Middle floor of a benchtop chiller: carries the cold tank, ties the frame together and guides the hood. Datum: x from the mid-plane, y back from the housing's front, z up from the floor's underside.

- Two uprights bear at z 0; sheet screws at (±85, 54) and (±85, 404).
- Tank on four M4 posts at (±73, 92) and (±73, 372), 10 kg.
- Pipes pass at (0, 114) and (±30, 184), cables at (−45, 55) and (−67, 403); cable clips hang at (−63, 105) and (−63, 320).
- Control-panel flanges at x ±93.5, screws at y 49.4, z 59.8 and y 61.6, z 128.8.
- Rear plate at y 429.5, screws at x ±84, z 22.
- Hood hems: slots from x 106.5 to 108.5, floor at z 34.
- Carrying: 172 N up at panel and at rear plate.
- Drips must fall behind y 433.5.
- Seen from outside; damp. 2,500 a year.

Everything here hangs on one floor, so I fold it from one 1.5 mm blank, laser-cut and bent. No joint within the deck then has to carry the 172 N lifts. The steel is DC01, powder-coated after cutting, because the edges are seen and get damp.

The sides turn up 38 mm to stiffen the floor under the tank. In front they run on as two gussets to z 138, which take the panel's four screws in shear, about 43 N each from the lift alone. Further back they fold out into ledges with a lip. The lip is 1.5 mm thick in the hem's 2 mm slot, so the hood slides on from the rear and can't spread.

Two tabs behind take the rear plate. The floor's rear edge turns down 8 mm, with its inner face at y 435.5, and sheds drips 2 mm clear of the upright. The five pipe and cable holes are 16 mm, and the two for cables take rubber grommets.

The model, in CadQuery:

```python
"""Deck. Here z counts from the bench under the housing's feet, so the floor's underside lies at z 272."""

from math import copysign

import cadquery as cq

WIDTH = 220
DEPTH = 458
MID = DEPTH / 2
SHOULDER = 283
HEAD = 305
SKIN = 1
SKIN_X = WIDTH / 2 - 0.5
T, BEND_R, RELIEF = 1.5, 1.5, 1.5  # chassis sheet
HEM_R = 1
FLAT = T + BEND_R  # from a flange's outer face to the flat
GRILLE_T = 23.5
WAIST_X, WAIST_Y = 95, 35
HOOD_END = 432
LEAN = 10
PANEL = cq.Location((0, 0, HEAD), (1, 0, 0), 90 - LEAN)
BULKHEAD = 33
DECK_Z = 272
LEDGE_Z = HEAD + 8
FRAME_Y = GRILLE_T + SKIN
LEDGE_Y, GUSSET = 84, (55, 74, 410)  # where the ledges begin; front, back and level of the gussets' tops
PLATE_Y = HOOD_END - SKIN - T  # inner face of the rear plate
PILOT, CLEAR = 2.7, 4  # holes for sheet screws of 3.5
TANK_Y = 232
POSTS = [(x, y) for x in (-73, 73) for y in (-140, 140)]
TAIL_X = 30
TAIL_Y = 184
STUB_Y = 114
SIDES = (-1, 1)

CABLE_GROMMETS = [(-45, 55), (-67, DEPTH - 55)]  # the rear one lies clear of the power supply on the rear upright, under the floor
DECK_SCREWS = [(s * 85, y) for s in SIDES for y in (54, DEPTH - 54)]
PLATE_SCREWS = [(s * 84, 294) for s in SIDES]
CARRIER_SCREWS = [(PANEL * cq.Location((0, y, -BULKHEAD - 11))).toTuple()[0][1:] for y in (35, 105)]
POST_SCREWS = [(x, TANK_Y + y) for x, y in POSTS]
DECK_CLIPS = [(-63, y) for y in (105, 320)]


def rounded(sketch, points, radii):
    """Straight runs from corner to corner, joined by bends."""
    for a, b, c, radius in zip(points, points[1:], points[2:], radii):
        begin = b - (b - a).normalized() * radius
        end = b + (c - b).normalized() * radius
        sketch = sketch.lineTo(begin.x, begin.y).tangentArcPoint((end.x, end.y), relative=False)
    return sketch.lineTo(points[-1].x, points[-1].y)


def folded(plane, corners, start, end, t=T, r=BEND_R):
    """Sheet with square bends, from start to end along the plane's axis. The metal lies to the left of the corners."""
    points = [cq.Vector(*p) for p in corners]
    runs = [(b - a).normalized() for a, b in zip(points, points[1:])]
    left = [cq.Vector(-run.y, run.x) * t for run in runs]
    shifts = [left[0], *[m + n for m, n in zip(left, left[1:])], left[-1]]
    others = [p + shift for p, shift in zip(points, shifts)]
    turns = [copysign(1, m.cross(n).z) for m, n in zip(runs, runs[1:])]
    radii = [r + t if turn > 0 else r for turn in turns]
    other_radii = [r if turn > 0 else r + t for turn in turns]

    sketch = cq.Workplane(plane)
    way = sum(sketch.plane.zDir.toTuple())
    sketch = sketch.workplane(offset=start * way).moveTo(points[0].x, points[0].y)
    sketch = rounded(sketch, points, radii).lineTo(others[-1].x, others[-1].y)
    sketch = rounded(sketch, others[::-1], other_radii[::-1])
    return sketch.close().extrude((end - start) * way)


def holes(plane, origin, places, d, depth=6):
    """Pins for holes at these places, reaching depth to either side of the plane."""
    return cq.Workplane(plane, origin=origin).pushPoints(places).circle(d / 2).extrude(depth, both=True)


front, back, low, half = WAIST_Y + FLAT + 0.5, PLATE_Y - FLAT - 1, LEDGE_Z - FLAT, WAIST_X - FLAT - 0.5
rail, eaves, (near, far, top) = SKIN_X - SKIN - HEM_R - T / 2, DEPTH - FRAME_Y + 2, GUSSET

deck = folded("XZ", [(-WAIST_X, low), (-WAIST_X, DECK_Z), (WAIST_X, DECK_Z), (WAIST_X, low)], front, back)
deck = deck.union(folded("YZ", [(WAIST_Y, low), (WAIST_Y, DECK_Z), (MID, DECK_Z)], -half, half))
deck = deck.union(folded("YZ", [(MID, DECK_Z), (eaves, DECK_Z), (eaves, DECK_Z - 8)], -88, 88))  # sheds any water outside the rear upright

for s in SIDES:  # ledges, whose lips stand in the hood's hems, and tabs for the rear plate
    ledge = [(s * WAIST_X, HEAD), (s * WAIST_X, LEDGE_Z), (s * rail, LEDGE_Z), (s * rail, HEAD + SKIN + HEM_R)]
    tab = [(s * WAIST_X, MID), (s * WAIST_X, PLATE_Y), (s * 76, PLATE_Y)]
    deck = deck.union(folded("XZ", ledge[::s], LEDGE_Y, back))
    deck = deck.union(folded("XY", tab[::s], SHOULDER + 2, low - RELIEF))

for x in (-WAIST_X, WAIST_X - T):  # gussets that carry the control panel
    deck = deck.union(
        cq.Workplane("YZ", origin=(x, 0, 0))
        .polyline([(front, low), (LEDGE_Y - 2, low), (far, top), (near, top)])
        .close()
        .extrude(T)
    )

floor = (0, 0, DECK_Z)
deck = (
    deck.cut(holes("XY", floor, DECK_SCREWS, CLEAR))
    .cut(holes("YZ", (0, 0, 0), CARRIER_SCREWS, CLEAR, WIDTH / 2))
    .cut(holes("XZ", (0, PLATE_Y, 0), PLATE_SCREWS, PILOT))
    .cut(holes("XY", floor, POST_SCREWS, 4.5))
    .cut(holes("XY", floor, DECK_CLIPS, 4))
    .cut(holes("XY", floor, CABLE_GROMMETS + [(0, STUB_Y), (-TAIL_X, TAIL_Y), (TAIL_X, TAIL_Y)], 16))
)

result = deck
```
